We need the first driving gear of a small servo, on the motor's shaft. Heights are from the motor's front face.

The shaft is 0.8 mm, knurled, and ends at 3.0 mm. The pinion must stay on it without glue. It drives a nylon wheel of 45 teeth: module 0.2, 20° pressure angle, profile shift −0.6, at 5.3 mm centres. With its end float, that wheel's 0.7 mm face lies between 1.5 and 2.4 mm. The reduction is 5.6 to 1.

The motor's fixed boss ends at 0.9 mm, and another gear passes at 4.0 mm; stay clear of both.

At its rated 4.8 V the motor turns at up to 16,300 rpm both ways and stalls at 1.03 mN m. The wheel swells by about 0.03 mm on its radius in damp air. Quantity: 300,000 a year.

The ratio gives 8 teeth. Cut plainly at 20°, so few would be undercut, so the profile is shifted by +0.6, which also matches the wheel's −0.6 at standard centres. The roots are 1.5 modules deep, so the swollen wheel's tips still clear them.

That leaves a rim of about 0.25 mm round the bore. Plastic so thin would creep under a press fit, so the pinion is brass. Drawn pinion wire already has the teeth along its length; each piece is only faced, drilled and parted in one holding.

Tooth force is small, 1.03 / 0.8 mm = 1.3 N. The length is set by grip instead: 1.8 mm, bored through at 0.75 mm and pressed along all of it onto the knurl. It also covers the wheel's face at either end of its float. A countersink at the lower end starts the press straight.

The part in CadQuery (millimetres):

```python
"""Motor pinion. Brass, bored through, and pressed along its whole length onto the shaft's knurl.
The origin is the middle of its lower end, which sits 1.1 mm above the motor's front face."""

import math
import cadquery as cq

ADDENDUM = 1.1
BACKLASH = 0.1
TIP_LAND = 0.25
STAGE_1 = (0.2, 8, 45, 0.6, -0.6, 20, 1.5, 0.25)
PLAY = 0.1
PINION_GRIP = 0.05
MOTOR_SHAFT_D = 0.8
PINION_FACE = 1.8


def gear_plan(module, teeth, shift, angle, dedendum, thinned, turn):
    """Involute spur teeth with rounded roots, one of them centred on the angle turn."""
    pressure = math.radians(angle)
    pitch_r = module * teeth / 2
    base_r, root_r, tip_r = pitch_r * math.cos(pressure), pitch_r - module * (dedendum - shift), pitch_r + module * (ADDENDUM + shift)
    thick = module * (math.pi / 2 + 2 * shift * math.tan(pressure) - thinned)

    def half(r):
        roll = math.acos(min(base_r / r, 1))
        return thick / (2 * pitch_r) + math.tan(pressure) - pressure - math.tan(roll) + roll

    def spot(r, way):
        return r * math.cos(way), r * math.sin(way)

    while 2 * tip_r * half(tip_r) < TIP_LAND * module:
        tip_r -= module / 100
    foot_r = max(base_r, root_r + 0.3 * module)
    radii = [foot_r + (tip_r - foot_r) * f for f in (0, 0.1, 0.3, 0.6, 1)]
    step = 2 * math.pi / teeth
    start = math.radians(turn)
    plan = cq.Workplane("XY").moveTo(*spot(foot_r, start - half(foot_r)))
    for k in range(teeth):
        mid = start + k * step
        plan = (
            plan.spline([spot(r, mid - half(r)) for r in radii[1:]], includeCurrent=True)
            .threePointArc(spot(tip_r, mid), spot(tip_r, mid + half(tip_r)))
            .spline([spot(r, mid + half(r)) for r in radii[-2::-1]], includeCurrent=True)
            .threePointArc(spot(root_r, mid + step / 2), spot(foot_r, mid + step - half(foot_r)))
        )
    return plan.close()


def pinion_plan(stage, toward):
    """A stage's pinion, with a tooth toward its wheel."""
    module, teeth, _, shift, _, angle, dedendum, _ = stage
    return gear_plan(module, teeth, shift, angle, dedendum, BACKLASH / 2, toward)


result = (
    pinion_plan(STAGE_1, 180)
    .extrude(PINION_FACE)
    .faces("<Z")
    .workplane(origin=(0, 0, 0))
    .cskHole(MOTOR_SHAFT_D - PINION_GRIP, MOTOR_SHAFT_D + PLAY, 90)
)
```
